On a rotor mast a bronze sleeve slides up and down to change the blades' pitch. The part wanted here sits on the sleeve, turns with the rotor and moves two links. Heights from the arm's axis at zero pitch, mm.
- Sleeve: 10 mm outside, top at z=54.5; the part goes on from above.
- It must clamp down a bearing's inner ring (10 mm bore, upper face at z=41). The still-standing housing round it reaches z=42 and has a 13.5 mm opening.
- Links: M2.5 ball screws along x, at y=±18, z=52, each with up to 16 N up or down.
- A 2.5 mm guide pin, parallel to the mast at x=8, stands up into a slit in the rotor hub.
- Travel ±4.7; the hub's underside is at z=60.5.
- 2,500 rpm, so it must be light.
- 80 a year.

The part is small, fast and lightly loaded, but the M2.5 threads are cut straight into it, so I mill it from 7075-T6 and tap it in a jig.

Its plate is 5 mm high, from z=49.5 to 54.5. At the top of the travel it still clears the hub by 1.3 mm. Two arms, 4 mm wide, reach to y=±21 and carry the link threads. At its root an arm sees 16 N x 11 mm = 176 N mm on 16.7 mm3, about 11 MPa.

The centre is 13.5 mm across, with a 9.97 mm bore that grips the sleeve. A boss of 11.6 mm runs down to z=41. It presses on the bearing's inner ring and stays about 1 mm clear of the housing's opening. A short lug at x=8 holds the guide pin in a 2.48 mm hole. Its corners into the hub are rounded.

The part in CadQuery (millimetres):

```python
"""Pitch plate."""

import math
import cadquery as cq

ROTOR_Z = 80
EDGE = 0.3  # lead-in of the sleeve's bore
BEARINGS = {"685": (5, 11, 5), "686": (6, 13, 5), "688": (8, 16, 5), "698": (8, 19, 6), "6700": (10, 15, 4), "6900": (10, 22, 6)}
GUIDE_PIN = (2.5, 18)
GUIDE_X = 8
HORN_R = 18
HORN_D = 6
LINK_L = 28
SLIDER_D = 10
SLIDER_BOSS = 11.6
RING_Z = 39
RACE_HALF = BEARINGS["6700"][2] / 2
YOKE_Z, YOKE_T, YOKE_H, YOKE_HUB = ROTOR_Z - LINK_L, 4, 5, 13.5

SLIDER_BORE = SLIDER_D - 0.03
SLEEVE_Z = RING_Z + RACE_HALF

plan = cq.Workplane("XY", origin=(0, 0, YOKE_Z - YOKE_H / 2))
guide_w = GUIDE_PIN[0] + 3

yoke = (
    plan.circle(YOKE_HUB / 2).extrude(YOKE_H)
    .union(plan.rect(YOKE_T, 2 * HORN_R + HORN_D).extrude(YOKE_H))
    .union(plan.center(GUIDE_X / 2, 0).slot2D(GUIDE_X + guide_w, guide_w).extrude(YOKE_H))
    .edges("|Z")
    .filter(lambda e: abs(math.hypot(e.Center().x, e.Center().y) - YOKE_HUB / 2) < 1e-4)
    .fillet(2.1)
)

sleeve = cq.Workplane("XY", origin=(0, 0, SLEEVE_Z)).circle(SLIDER_BOSS / 2).extrude(YOKE_Z - SLEEVE_Z)

yoke = (
    yoke.union(sleeve)
    .faces(">Z").workplane(origin=(0, 0, 0)).hole(SLIDER_BORE)
    .faces(">Z").workplane(origin=(GUIDE_X, 0, 0)).hole(GUIDE_PIN[0] - 0.02)
    .faces("<Z").edges(cq.selectors.RadiusNthSelector(0))
    .chamfer(EDGE + (SLIDER_D - SLIDER_BORE) / 2)
)

horn_bores = (
    cq.Workplane("YZ", origin=(0, 0, YOKE_Z))
    .pushPoints([(-HORN_R, 0), (HORN_R, 0)])
    .circle(2.5 / 2)
    .extrude(YOKE_T, both=True)
)

result = yoke.cut(horn_bores)
```
